Design one half of the gearbox beside a robot vacuum's wheel; 200,000 a year. Datum: axle's axis, x forward, y up, joint at z = 0; this half lies at negative z.

Inside are a 3 mm axle at (0, 0); a fixed 2 mm pin at (10.95, 0), reaching z = -8; gears up to 17 mm across on both, their hubs ending at z = -6; and a 130 motor, axis y = 10.5, z = 0, front at x = 20, 25 long, 20.1 high, 15.1 wide, front boss 6.1. Its worm, 6.9 across, runs from x = 7.4 to 17.9; at its rear are a boss of up to 10 and two terminals, 6.6 above and below the axis and 3 long.

The finished cover has 2.9 holes at (-3.4, 15.3) and (28, -4.9), and 2.1 sockets at (11, 19.9) and (40, -7.9). The floor is at y = -10.2. Two posts end at y = -2.5, x = -14.5 and 51, z = 0, for 2.6 screws along y.

On one side of the cleaner the wheel runs outside this half: 6.3 mm hub from z = -9.5, hollow rim from z = -12. It carries up to 56 N at z = -18 and turns at up to 88 rpm. Expect dust and hair.

The axle runs straight in this half, so I mould it in acetal, which bears on steel without a bush. The outer face is at z = -9, clear of the wheel's hub by 0.5. The axle's bore is 3.2 mm and 2.75 long, of which 0.3 is a lead-in and 2.45 bears. With 56 N at 18 mm, the near bearing takes about 93 N, or 13 MPa, which greased acetal stands at this slow speed.

The pin sits in a blind 2 mm hole that stops at z = -8.1, so it can't wander out. A cross wall takes the motor's front and its boss, a rib carries the can, and the rear wall is cut away for bearing and terminals.

Two 5.5 mm bosses with 2.1 pilots take the cover's screws, and two 1.9 mm pegs enter its sockets. Each end carries half an ear for a post. A ring round the axle stands out 4.5 mm and enters the wheel's hollow by 1.5, which keeps hair from the bearing. Walls are 1.4 mm, all drawn from the joint face.

CAD program (CadQuery, mm):

```python
"""Gear case."""

import math
import cadquery as cq

DRAFT, RIB_DRAFT = 1, 0.5
BOSS_D, PILOT_D, CLEAR_D = 5.5, 2.1, 2.9  # for 2.6 thread-forming screws
CASE_HALF = 9
CASE_WALL = 1.4
CASE_X, CASE_H = (-10.2, 46.6), (-10.1, 22.1)
CASE_SCREWS, CASE_PEGS, CASE_EARS = ((-3.4, 15.3), (28, -4.9)), ((11, 19.9), (40, -7.9)), (-14.5, 51)
EAR_Y = (-2.5, 0.7)
MODULE = 0.5
WORM_D = 6
WORM_TEETH = 30
PINION_TEETH = 12
FINAL_TEETH = 32
COMPOUND_X = MODULE * (PINION_TEETH + FINAL_TEETH) / 2 - 0.05  # a little close, as the load takes up the bearings' play outward
WORM_Y = (MODULE * WORM_TEETH + WORM_D) / 2
MOTOR_X = 20
HUB_END = 6
AXLE_D = 3
MOTOR_D = 20.1
MOTOR_TAIL_D = 10.8


def tan(degrees):
    return math.tan(math.radians(degrees))


def turned(corners):
    """A profile (r, z) revolved about z."""
    return cq.Workplane("XZ").polyline(corners).close().revolve(360, (0, 0, 0), (0, 1, 0))


def eased(solid, z, radius=0.4):
    """A pocket's tool with the edges of its floor at z rounded."""
    return solid.edges().filter(lambda e: abs(e.Center().z - z) < 0.01).fillet(radius)


def block(x0, x1, y0, y1, z0, z1, draft=DRAFT):
    """A rectangular pad, rib or pocket of these sizes at z0."""
    return (
        cq.Workplane("XY", origin=((x0 + x1) / 2, (y0 + y1) / 2, z0))
        .rect(abs(x1 - x0), abs(y1 - y0))
        .extrude(z1 - z0, taper=draft)
    )


def pin(d, z0, z1, at=(0, 0), draft=RIB_DRAFT):
    """A round boss or hole, d across at z0 and narrowing toward z1."""
    tip = d / 2 - abs(z1 - z0) * tan(draft)
    return turned([(0, z0), (d / 2, z0), (tip, z1), (0, z1)]).translate((*at, 0))


def bore(d, z0, z1, at=(0, 0), lead=0.3, draft=0):
    """A seat or small hole from z0 to z1, with a lead-in at z0."""
    way, end = 1 if z1 > z0 else -1, d / 2 - abs(z1 - z0) * tan(draft)
    return turned([(0, z0), (d / 2 + lead, z0), (d / 2, z0 + way * lead), (end, z1), (0, z1)]).translate((*at, 0))


def pilot(z0, z1, at=(0, 0)):
    """The cored hole for a thread-forming screw that enters at z0."""
    return bore(PILOT_D, z0, z1, at, draft=RIB_DRAFT)


def along_x(solid, x, y, z):
    """Turns a feature drawn along z so that it lies along x, with its origin at (x, y, z)."""
    return solid.rotate((0, 0, 0), (0, 1, 0), 90).translate((x, y, z))


def case_outline(inset):
    x0, x1 = CASE_X[0] + inset, CASE_X[1] - inset
    y0, y1 = CASE_H[0] + inset, CASE_H[1] - inset
    r0, r1, r2, r3 = (r - inset for r in (10, 3, 2, 6.8))
    return (
        cq.Workplane("XY")
        .moveTo(x0 + r0, y0)
        .lineTo(x1 - r1, y0)
        .tangentArcPoint((x1, y0 + r1), relative=False)
        .lineTo(x1, y1 - r2)
        .tangentArcPoint((x1 - r2, y1), relative=False)
        .lineTo(x0 + r3, y1)
        .tangentArcPoint((x0, y1 - r3), relative=False)
        .lineTo(x0, y0 + r0)
        .tangentArcPoint((x0 + r0, y0), relative=False)
        .close()
    )


def case_notches(way):
    """The window for the motor's rear bearing and terminals, and half a screw hole in each ear."""
    notches = block(CASE_X[1] - 2, CASE_X[1] + 1, WORM_Y - 8.5, WORM_Y + 8.5, 0, way * 3.4)
    notches = notches.union(
        block(CASE_X[1] - 2, CASE_X[1] + 1, WORM_Y - MOTOR_TAIL_D / 2, WORM_Y + MOTOR_TAIL_D / 2, 0, way * MOTOR_TAIL_D / 2)
    )
    holes = (
        cq.Workplane("XZ", origin=(0, sum(EAR_Y) / 2, 0))
        .pushPoints([(x, 0) for x in CASE_EARS])
        .circle(CLEAR_D / 2)
        .extrude(2, both=True)
    )
    return notches.union(holes)


def case_half(way):
    """What both halves of a gear case share; they meet on z = 0, and this one lies toward way."""
    floor, face = way * (CASE_HALF - CASE_WALL), way * CASE_HALF
    root = floor + way * 0.4
    half = (
        case_outline(0)
        .extrude(face, taper=DRAFT)
        .cut(eased(case_outline(CASE_WALL - 0.05).extrude(floor, taper=DRAFT), floor))
        .union(block(MOTOR_X - 1.45, MOTOR_X + 0.02, 5, CASE_H[1] - 0.8, root, 0, draft=RIB_DRAFT))  # the motor's front bears on this wall
        .union(block(MOTOR_X + 2, CASE_X[1] - 0.8, -1.1, WORM_Y - MOTOR_D / 2, root, 0, draft=RIB_DRAFT))  # and its can on this rib
        .cut(along_x(bore(6.2, MOTOR_X + 0.1, MOTOR_X - 2, lead=0.1), 0, WORM_Y, 0))
        .union(pin(6, root, way * (HUB_END + 0.25)))
        .union(pin(4.6, root, way * (HUB_END + 0.25), (COMPOUND_X, 0)))
        .union(turned([(3.6, face - way * 0.4), (4.9, face - way * 0.4), (4.8, face + way * 4.5), (3.7, face + way * 4.5)]))  # dust ring
        .cut(bore(AXLE_D + 0.2, way * (HUB_END + 0.25), face))
        .cut(bore(2, way * (HUB_END + 0.25), way * 8.1, (COMPOUND_X, 0), 0.2))
    )
    for x, wall in zip(CASE_EARS, (CASE_X[0] + 1, CASE_X[1] - 1)):  # half an ear at each end
        half = half.union(block(wall, x + math.copysign(4, x), *EAR_Y, 0, way * 4.5, draft=RIB_DRAFT))
    return half.cut(case_notches(way))


case = case_half(-1)
for at in CASE_SCREWS:
    case = case.union(pin(BOSS_D, 1 - CASE_HALF, 0, at)).cut(pilot(0, CASE_WALL - CASE_HALF, at))
peg = turned([(0, 1 - CASE_HALF), (1.55, 1 - CASE_HALF), (1.45, 0), (0.95, 0), (0.95, 2), (0.6, 2.5), (0, 2.5)])
for x, y in CASE_PEGS:
    case = case.union(peg.translate((x, y, 0)))

result = case
```
